Spacer and cover between the elbow link and the turning forearm of a desktop robot. It travels with the elbow.

All heights are from the forearm's end face, z 0, on the roll axis:

- The forearm is 39 mm across and turns past the ring.
- The elbow's hub has a flange of 34 mm, z 0.5 to 1.5, then a spigot of 31 mm.
- The elbow link, 39 mm across, has its face at z 3.5. Its screws pull it toward the hub's flange, and the ring is what it seats on. They draw it by 0.15 mm only, and their holes leave 0.05 mm beyond that.
- Up to 0.9 N m of tilt passes through this seat.
- Visible, white like its neighbours, touched by students.
- Needed: 200 a year.

Because the link seats on it, this ring is a spacer first and a cover second. The load is small: 0.9 N m on the overlap with the hub's flange, about 1.3 mm wide at 16 mm radius, gives under 1 MPa. Printed and painted PA12 is strong enough.

The ring is 39 mm across and runs from z 0.5 to 3.5 once it is faced, which leaves 0.5 mm to the forearm. A bore of 31.3 mm centres it on the spigot. From z 0.5 to 1.5 it opens to 34.6 mm and drops over the flange, so the metal is hidden. The 2 mm left between flange and link is the working thickness, and paint on the face toward the flange must stay thin. The screws' short draw asks for 2 ± 0.05 mm here, and a print can be out by 0.2 mm: too thin, and the link is not clamped; too thick, and its screws bind. So the face toward the link is printed with 0.3 mm more, up to z 3.8, and faced down after painting until 2 mm are left over the flange. Even a print that is 0.2 mm too thin has 0.1 mm to face. The outer edge on that side is drawn broken by 0.6 mm, of which facing leaves about 0.3 mm.

Once the link is drawn home the ring is shut in, so it needs no adhesive or screws. The outer edge toward the forearm is broken by 0.3 mm.

CAD program (OpenSCAD, mm):

```openscad
// Forearm ring.

$fn = 96;

GAP = 0.5;
SEAM = 0.3;
PLAY = 0.3;
WRIST_D = 39;
SMALL_RING_W = 3;
FLANGE_Z = 1.5;
SMALL_FLANGE = 34;
SMALL_HUB_D = 31;
STOCK = 0.3;  // on the face toward the link, faced down after painting until 2 is left over the flange

// inside: its outline from the link's face round to the running gap.
module seam_ring(d, width, inside) {
    r = d / 2;
    top = GAP + width;
    top_seam = SEAM + STOCK;  // facing leaves SEAM of it

    rotate_extrude()
        polygon(concat(
            [
                [r - SEAM, GAP],
                [r, GAP + SEAM],
                [r, top - top_seam],
                [r - top_seam, top]
            ],
            inside
        ));
}

recess = SMALL_FLANGE / 2 + PLAY;
bore = (SMALL_HUB_D + PLAY) / 2;

width = SMALL_RING_W + STOCK;

seam_ring(WRIST_D, width, [
    [bore, GAP + width],
    [bore, FLANGE_Z],
    [recess, FLANGE_Z],
    [recess, GAP]
]);
```
